Between the two body shells of a toy quadcopter, the nose has an opening that this piece fills while it holds two 3 mm LEDs that shine sideways at (±18.6, −74.3, 27.4) mm. Heights are from the ground and the nose points to −y: the opening stands on the lower shell at z = 24, its upper edge falls from about z = 35 in front to 30.5 at y = −62, and its plan runs from corners at (±15.8, −80.7) back to (±23.6, −61.5). Two 1.7 mm screws pass upward at (±15, −67.5), where the shells leave a gap of 1 mm for it; the nose may hit furniture, and the yearly need is 100,000.

The shells already have screws at the nose, so the visor borrows them. Two ears, 1 mm thick with 2 mm holes, lie in the gap and are clamped when the body closes. It needs no fastener of its own.

I mould it in ABS with 2 mm walls, since the nose may hit furniture. The front leans out by 13° toward the top and the side facets by 3.5°, so the piece leaves a cavity that lies below it. It keeps 0.1 mm from the edge of the opening.

The LEDs point sideways, across that draw, so their 3.1 mm holes are made by two slides in the mould. Each hole flares at the outside, which lets the light spread and frames the lamp.

CAD program (CadQuery, mm):

```python
"""Visor."""

import math
import cadquery as cq

WALL = 2  # shells
SEAM = 24
HALF_WIDTH = 23.6
NOSE_X, NOSE_Y, CHEEK_Y = 15.8, -80.7, -61.5  # the nose's corner, and where its facet meets the side
BROW_Y = -84.2
VISOR_FRONT_Z, VISOR_REAR_Z = 35, 30.5
VISOR_LEAN, FACET_LEAN = 13, 3.5
EYE_Y, EYE_Z, EYE_D = -74.3, 27.4, 3.1
NOSE_SCREW = (15, -67.5)
NOSE_EAR = 1
BIG_CLEAR = 2.0


def tan(angle):
    return math.tan(math.radians(angle))


def both_sides(half):
    """A closed outline from its +x half, listed from front to back."""
    return [*half, *[(-x, y) for x, y in reversed(half)]]


def shifted(points, by):
    """The outline with each side moved inward; by is one distance, or one for each side."""
    sides = list(zip(points, [*points[1:], points[0]]))
    way = math.copysign(1, sum(a[0] * b[1] - b[0] * a[1] for a, b in sides))
    lines = []
    for (a, b), d in zip(sides, by if isinstance(by, list) else [by] * len(sides)):
        nx, ny = way * (a[1] - b[1]) / math.dist(a, b), way * (b[0] - a[0]) / math.dist(a, b)
        lines.append((nx, ny, nx * a[0] + ny * a[1] + d))
    return [((c * q - b * r) / (a * q - b * p), (a * r - c * p) / (a * q - b * p)) for (a, b, c), (p, q, r) in zip([lines[-1], *lines], lines)]


NOSE_SCREWS = [(s * NOSE_SCREW[0], NOSE_SCREW[1]) for s in (-1, 1)]
FACET = math.degrees(math.atan2(HALF_WIDTH - NOSE_X, CHEEK_Y - NOSE_Y))  # the nose's side facets look so far forward


def visor_gap(play=0):
    """The visor's opening in the upper shell, from the side."""
    slope = (VISOR_FRONT_Z - VISOR_REAR_Z) / (CHEEK_Y - BROW_Y - 1)
    return shifted([(CHEEK_Y - 0.2, SEAM - 2), (CHEEK_Y - 0.9, VISOR_REAR_Z), (BROW_Y - 3, VISOR_FRONT_Z + 3 * slope), (BROW_Y - 3, SEAM - 2)], play)


def visor_hull(wall, low=SEAM):
    plan = both_sides([(NOSE_X, NOSE_Y), (HALF_WIDTH + 3 * tan(FACET), CHEEK_Y + 3)])
    leans = [-FACET_LEAN, 0, -FACET_LEAN, -VISOR_LEAN]
    bottom = shifted(plan, [wall * (1 if a else -1) + (low - SEAM) * tan(a) for a in leans])
    height = VISOR_FRONT_Z + 1 + bool(wall) - low
    top = shifted(bottom, [height * tan(a) for a in leans])
    return (
        cq.Workplane("XY", origin=(0, 0, low))
        .polyline(bottom).close()
        .workplane(offset=height)
        .polyline(top).close()
        .loft(ruled=True)
    )


# ears that the nose screws clamp
x, y = NOSE_SCREW
ear = (
    cq.Workplane("XY", origin=(0, 0, SEAM - 2))
    .polyline([(x - 2.8, y + 2.8), (x - 2.8, y - 2), (x + 1, y - 6), (25, y - 6), (25, y + 2.8)])
    .close()
    .extrude(2 + NOSE_EAR)
)
room = visor_hull(WALL, SEAM - 1).cut(ear).cut(ear.mirror("YZ"))

# a nose lamp's hole, sideways out of the facet, with its flare at the outer face
eye_x = NOSE_X + (EYE_Y - NOSE_Y) * tan(FACET) + (EYE_Z - SEAM) * tan(FACET_LEAN) / math.cos(math.radians(FACET))
flare = cq.Solid.makeCone(
    EYE_D / 2, EYE_D / 2 + 1.7, 2.5, cq.Vector(eye_x + 0.45 - 2.5 / 2, EYE_Y, EYE_Z), cq.Vector(1, 0, 0)
)
eye = (
    cq.Workplane("YZ", origin=(eye_x, EYE_Y, EYE_Z))
    .circle(EYE_D / 2)
    .extrude(WALL + 1.2, both=True)
    .union(cq.Workplane(obj=flare))
)

gap = cq.Workplane("YZ").polyline(visor_gap(0.1)).close().extrude(30, both=True)
screw_holes = cq.Workplane("XY", origin=(0, 0, SEAM - 1)).pushPoints(NOSE_SCREWS).circle(BIG_CLEAR / 2).extrude(3)

visor = (
    visor_hull(0)
    .cut(room)
    .intersect(gap)
    .cut(screw_holes)
    .cut(eye)
    .cut(eye.mirror("YZ"))
)

result = visor
```
